Two angular contact bearings, 90 x 115 x 13 mm each, carry a robot's forearm in an aluminium elbow housing, and need a true seat there that stays tight when the gearbox is 40 K warmer. The housing offers a 119 mm bore, 24.7 mm deep, with a 132 mm room behind it; depths count from the step between the two. The bearings go in from the room's side, their rear faces 4 mm behind the step, and a 3 mm ring will hold them there, by twelve M3 screws into the step on a 125 mm circle. In front of them the shaft is 95 mm thick. The forearm and its load bend the pair with about 130 N m at rest and three times that in hard stops. Oil surrounds it. 1,500 a year.

Warmed by 40 K, an aluminium seat of 115 mm would outgrow the steel bearing by 115 × 0.000011 × 40 = 0.05 mm and lose its hold. A steel cup grows with the bearings, if the housing lets it. It is C45, turned from tube, with the bearing seat ground.

The seat is 115 mm wide and 26 mm deep, the width of both bearings. A lip of 106 mm bore stops the front ring and clears the 95 mm shaft.

Outside, 118.9 mm leaves 0.05 mm a side in the housing for a bonding film. The wall there is only about 2 mm, so the housing has to support it all round, which the film does.

But the film also ties the cup to the housing, which outgrows it by 119 × 0.000011 × 40 = 0.05 mm. A pull of 3 N/mm² stretches so thin a wall by that much, and a set film bears more. Had it set at room temperature, the seat would open by about 0.03 mm at 40 K and lose its hold after all. So housing and cup have to be kept at 60 °C until the film has set, 0.08 mm thick a side, with a jig to centre the cup. The bearings then go in warm. Cold, the housing squeezes them by about 0.02 mm, which their preload has to allow for.

A flange, 131.4 mm across and 4 mm thick, rests on the step and sets the depth. In a plain corner with the 118.9 mm body, a turning tool would leave a radius of about 0.4 mm, which would ride on the housing's square edge, 0.05 mm from the body, and hold the flange 0.2 mm off the step. So the flange's front face has a relief round the body, 0.5 mm deep, in which that radius stays behind the step. It is only 0.8 mm wide, as the screw holes begin 1.35 mm from the body. Twelve holes for M3 on a 125 mm circle let the holding ring's screws pass through it, so that bearings and cup are clamped together. That takes a shim: the seat is just as deep as the bearings are wide, and each of them may be 0.2 mm narrow, which would leave them loose under the ring. The shim lies between the rear bearing's outer ring and the holding ring, and is chosen at assembly to stand 0.05 mm proud of the flange.

The part in CadQuery (millimetres):

```python
"""J4 bearing cup. J4 is the joint that turns the forearm.

The cup's axis is Z, which points to the front; the housing's step is at z = 138.
"""

import cadquery as cq

LEAD = 0.5
J4_ROOM_D = 132
J4_BEARING_X = 134
J4_CUP_D, J4_CUP_FLANGE_T, J4_CUP_END, J4_SHOULDER_D, BOND_PLAY = 119, 4, 162.5, 106, 0.1
CUP_RELIEF_W, CUP_RELIEF_DEPTH = 0.8, 0.5  # in the flange's front face: keeps the turned corner's radius off the housing's edge
B71818 = (90, 115, 13)
CLEARANCE = 3.4  # M3 retainer screws
SCREW_PCD, SCREW_COUNT = 125, 12

J4_CUP_X = J4_BEARING_X + J4_CUP_FLANGE_T
flange_r = (J4_ROOM_D - 0.6) / 2
cup_r = (J4_CUP_D - BOND_PLAY) / 2
relief_r = cup_r + CUP_RELIEF_W
relief_lead = CUP_RELIEF_DEPTH / 2.5
bearing_r = B71818[1] / 2
shoulder_r = J4_SHOULDER_D / 2
shoulder_z = J4_BEARING_X + 2 * B71818[2]

# The (r, z) corners of the turned piece, with a lead-in chamfer on each square outer edge
section = [
    (flange_r - LEAD, J4_BEARING_X),
    (flange_r, J4_BEARING_X + LEAD),
    (flange_r, J4_CUP_X - LEAD),
    (flange_r - LEAD, J4_CUP_X),
    (relief_r + relief_lead, J4_CUP_X),
    (relief_r, J4_CUP_X - relief_lead),
    (relief_r, J4_CUP_X - CUP_RELIEF_DEPTH),  # back down into the relief
    (cup_r, J4_CUP_X - CUP_RELIEF_DEPTH),
    (cup_r, J4_CUP_END - LEAD),
    (cup_r - LEAD, J4_CUP_END),
    (shoulder_r + LEAD, J4_CUP_END),
    (shoulder_r, J4_CUP_END - LEAD),
    (shoulder_r, shoulder_z + LEAD),
    (shoulder_r + LEAD, shoulder_z),
    (bearing_r, shoulder_z),
    (bearing_r, J4_BEARING_X + LEAD),
    (bearing_r + LEAD, J4_BEARING_X),
]

cup = cq.Workplane("XZ").polyline(section).close().revolve(360, (0, 0, 0), (0, 1, 0))

screw_holes = (
    cq.Workplane("XY", origin=(0, 0, J4_BEARING_X))
    .polarArray(SCREW_PCD / 2, 15, 360, SCREW_COUNT)
    .circle(CLEARANCE / 2)
    .extrude(J4_CUP_FLANGE_T + 0.5)
)

result = cup.cut(screw_holes)
```
